Where the upright branch of a busbar tee stands on the run, rain or spray running down the finned recess in the branch's front and rear faces must not get into the housing (IP54). Heights are from the run's axis and depths from the tee's mid-plane. The floor is an inner wall's flange at 56 mm, reaching 76.5 mm out; beyond it a bead, 84 to 87 mm out, has its top at 67 mm, with the run's outer flange behind it. The branch side plate comes straight down until its sawn end stands at 71 mm: a web from 74.2 to 77.2 mm out, fins beyond that, and a shelf at each side whose outer face is 51 mm from the branch's centre line. Upright flanges close the room at that same 51 mm. The housing can reach 75 °C, and 1,000 are needed a year.

The branch plate's end is a comb of web, fins and shelves, and it lands over two levels, 56 and 67 mm. A soft floor under the whole end seals it without fitting each edge. I use closed-cell EPDM sponge, extruded to a stepped section, with an adhesive back that holds it until the plate comes down.

The main body stands 20 mm high on the wall's flange, and the web squeezes it to 71 - 56 = 15 mm, a quarter. It starts 62 mm out, which gives it about 13 mm of flange to stand on. Its outer side stops at 83 mm, just clear of the bead.

From there a lip 6 mm high lies over the bead and presses 0.5 mm against the outer flange. Fins and shelves squeeze it to 4 mm. Nothing hooks under the bead, so the seal goes on from above and the plate can follow straight down.

Outside the web the top falls 3 mm toward the lip, so water drains outward. The length is 102 mm, which fills the room between the upright flanges.

The model, in build123d:

```python
"""Seam seal. A sponge floor for the branch's recess, stuck on stack wall and bead. Its top falls outward, to shed water."""

from build123d import *

HALF_WIDTH = 90
WALL = 3
SHELF_TOP = 51
BOLT_Y = 69
HEAD_SLOT = 10.4  # width of a slot in the branch plate, just inside its web
WEB_IN = BOLT_Y + HEAD_SLOT / 2
WEB_OUT = WEB_IN + WALL
FLANGE_IN = HALF_WIDTH - WALL
BEAD_TOP = 67
SEAL_SQUEEZE = 0.5  # of the lip against the outer flange
SEAM_HEIGHT = 20  # of the seam seal on the stack wall; the branch's web squeezes it to 15
SEAM_IN, SEAM_OUT = 62, 83  # its sole, which passes the bead
GASKET_HEIGHT = 6  # of the lip on the bead; fins and shelves squeeze it to 4
WALL_PAD = 5  # each flange is thicker where it lies on the shelf
WALL_TOP = SHELF_TOP + WALL_PAD


def seam_outline():
    flange, top, lip = FLANGE_IN + SEAL_SQUEEZE, WALL_TOP + SEAM_HEIGHT, BEAD_TOP + GASKET_HEIGHT
    return [(SEAM_IN, WALL_TOP), (SEAM_OUT, WALL_TOP), (SEAM_OUT, BEAD_TOP), (flange, BEAD_TOP), (flange, lip),
            (SEAM_OUT, lip), (WEB_OUT, top), (SEAM_IN, top)]


with BuildPart() as seal:
    with BuildSketch(Plane.YZ):
        Polygon(*seam_outline(), align=None)
    extrude(amount=SHELF_TOP, both=True)

result = seal.part
```
